This is the spine of a prosthetic thumb for a child. It carries two gripping pads, bends when a tendon pulls, and opens the thumb again by itself.

- The hand has a pocket for it: 9.8 mm wide for the first 5 mm, then 11.4 mm wide to its end at 10 mm, and from 1 to 12 mm below the thumb's outer face.
- The thumb is an arc of 66 mm radius, 42 degrees long and 13 mm wide. Pads join it 5 mm below the outer face.
- Joints at 3 and 23 degrees along the arc bend 45 and 35 degrees. The one at the hand must lead.
- The tendon crosses them 9.5 and 7 mm below the outer face, with up to 30 N.
- The pads' rigid cores have flanges 9 mm wide, 1.8 to 3.2 mm below the outer face, which must be held.
- A rigid tendon guide in the pocket, 5 mm wide, must be held too.
- 20 a year.

Hinge, bearing and return spring can be one piece if the rubber is stiff enough, so this is 60 Shore A silicone, moulded over the finished pads and their cores. It flows round the flanges and the tendon guide and locks them in.

The band is 5 mm thick. Round grooves thin it to 3 mm at the first joint and 4 mm at the second, which gives about 21 and 50 N mm a radian. Shutting the first takes 21 x 0.79 / 8 mm = 2 N of tendon, and the second 50 x 0.61 / 5 mm = 6 N. The joint at the hand so leads, and most of the 30 N is left for gripping. The grooves are round because a sharp notch would tear.

The root's neck is 10.4 mm wide, so the pocket squeezes it by 0.3 mm a side. Barbs 0.8 mm proud snap in behind the neck, and the end tapers to 8.4 mm to lead it in. The thumb can be changed without glue.

The model, in CadQuery:

```python
"""Thumb back.

The origin is the centre of the thumb's arc: the second joint lies on +x, the root toward +z.
Angles run along the arc from the hand, depths inward from the outer face.
"""

from math import atan2, cos, degrees, hypot, radians, sin, sqrt, tan
import cadquery as cq

NOTCHES, BENDS, END, TIP_R = (3, 23), (45, 35), 42, 4.5
ROOT_L, ROOT_DEEP, ROOT_TENDON, TENDONS = 10, 12, 9.5, (9.5, 7)
DIGIT_R, DIGIT_W, BACK_T = 66, 13, 5
BACK_EDGE = 2.5
HINGES, THUMB_RELIEF = (3, 4), 32
ROOT_W, ROOT_SHOULDER, BARB, BARB_L = 10.4, 1, 0.8, 5
CORE_W = 5
CORE_WALL = 2
TIP_CORE_L = 12
KEEL_W, KEEL_DEPTHS, KEEL_INSET = 9, (1.8, 3.2), 2.5  # the inset in degrees from the pad's ends
KEEL_RIB, KEEL_RIB_DEEP = 1.6, 8
TIP_BORE_DEEP = 7.5


def polar(r, angle):
    return r * cos(radians(angle)), r * sin(radians(angle))


def root_plan(width, tip):
    """A digit's barbed root, seen from its back: y, and the way into the hand."""
    half, neck = width / 2, ROOT_L - BARB_L
    side = [(half, 0), (half, neck), (half + BARB, neck), (half + BARB, neck + 1.5), (half + tip, ROOT_L)]
    return side + [(-y, z) for y, z in reversed(side)]


def along(angle, depth):
    return polar(DIGIT_R - depth, NOTCHES[-1] - angle)


def along3(angle, depth):
    x, z = along(angle, depth)
    return cq.Vector(x, 0, z)


def slant(notch):
    """Of a notch's faces, which meet just past the whole bend."""
    return (BENDS[notch] + 1) / 2


def flank(notch, depth, opening):
    """The angle at which a notch's face reaches this depth; opening is its slant, + toward the tip."""
    lean, r = radians(opening), DIGIT_R - HINGES[notch] / 2
    run = r * cos(lean) - sqrt((DIGIT_R - depth) ** 2 - (r * sin(lean)) ** 2)
    return NOTCHES[notch] + degrees(atan2(run * sin(lean), r - run * cos(lean)))


def pad_ends(number, depth):
    """Where a pad begins and ends at this depth, as angles."""
    return (flank(number, depth, THUMB_RELIEF if number == 0 else slant(number)),
            END if is_tip(number) else flank(number + 1, depth, -slant(number + 1)))


def is_tip(number):
    return number == len(NOTCHES) - 1


def sector(outer, inner, ends, width):
    """A piece of the arc between two depths and two angles."""
    start, stop = ends
    middle = (start + stop) / 2
    return (
        cq.Workplane("XZ")
        .moveTo(*along(start, outer))
        .threePointArc(along(middle, outer), along(stop, outer))
        .lineTo(*along(stop, inner))
        .threePointArc(along(middle, inner), along(start, inner))
        .close()
        .extrude(width / 2, both=True)
    )


def on_rounded_side(edge):
    """The outline of both flanks, but for where pad meets back and where the digit meets the hand."""
    middle = edge.positionAt(0.5)
    angle = NOTCHES[-1] - degrees(atan2(middle.z, middle.x))
    return hypot(middle.x, middle.z) > DIGIT_R - BACK_T + 0.01 and angle > 0.01


def keel(number):
    """A core's hold in the back: a web, a flange on it, and a rib across both."""
    start, stop = pad_ends(number, BACK_T)
    if is_tip(number):
        depth = TENDONS[-1]
        entry = along3(pad_ends(number, depth)[0], depth)
        leave = along3(END, TIP_BORE_DEEP)
        end = entry + (leave - entry).normalized() * TIP_CORE_L
        stop = NOTCHES[-1] - degrees(atan2(end.z, end.x)) + KEEL_INSET / 2
    ends = (start + KEEL_INSET, stop - KEEL_INSET)
    rib = [sum(ends) / 2 + degrees(side / DIGIT_R) for side in (-KEEL_RIB / 2, KEEL_RIB / 2)]
    return (
        sector(KEEL_DEPTHS[0], BACK_T + 0.5, ends, CORE_W)
        .union(sector(*KEEL_DEPTHS, ends, KEEL_W))
        .union(sector(KEEL_DEPTHS[0], KEEL_RIB_DEEP, rib, KEEL_W))
    )


def eyelet_body():
    """In the thumb's root, down to the wall of its pocket, with a lug that the silicone holds."""
    body = cq.Workplane(origin=(-ROOT_DEEP, 0, 0)).box(
        ROOT_DEEP - ROOT_TENDON + CORE_WALL, CORE_W, ROOT_L, centered=(False, True, False)
    )
    lug = cq.Workplane(origin=(CORE_WALL - ROOT_TENDON, 0, ROOT_L / 2 - KEEL_RIB)).box(
        CORE_WALL, CORE_W, 2 * KEEL_RIB, centered=(False, True, False)
    )
    return body.union(lug)


def root():
    """The barbed root with the eyelet's pocket, set at the hand's end of the arc."""
    return (
        cq.Workplane("YZ", origin=(-ROOT_DEEP, 0, 0))
        .polyline(root_plan(ROOT_W, -1))
        .close()
        .extrude(ROOT_DEEP - ROOT_SHOULDER)
        .cut(eyelet_body())
        .translate((DIGIT_R, 0, 0))
        .rotate((0, 0, 0), (0, 1, 0), -NOTCHES[-1])
    )


def back_body():
    """A back's outer shape."""
    back = (
        sector(0, BACK_T, (0, END), DIGIT_W)
        .edges("|Y")
        .edges(cq.selectors.NearestToPointSelector(along3(END, 0).toTuple()))
        .fillet(TIP_R)
    )
    back = back.faces("|Y").edges().filter(on_rounded_side).fillet(BACK_EDGE)
    for notch, hinge in enumerate(HINGES):
        groove_r = round((BACK_T - hinge / 2) * tan(radians(slant(notch))), 1)
        groove = (
            cq.Workplane("XZ")
            .moveTo(*along(NOTCHES[notch], hinge + groove_r))
            .circle(groove_r)
            .extrude(DIGIT_W, both=True)
        )
        back = back.cut(groove)
    return back


def digit_back():
    """Stiff silicone: the digit's back, its flexures and return spring, and its root."""
    back = back_body().union(root())
    for number in range(len(NOTCHES)):
        back = back.cut(keel(number))
    return back


result = digit_back()
```
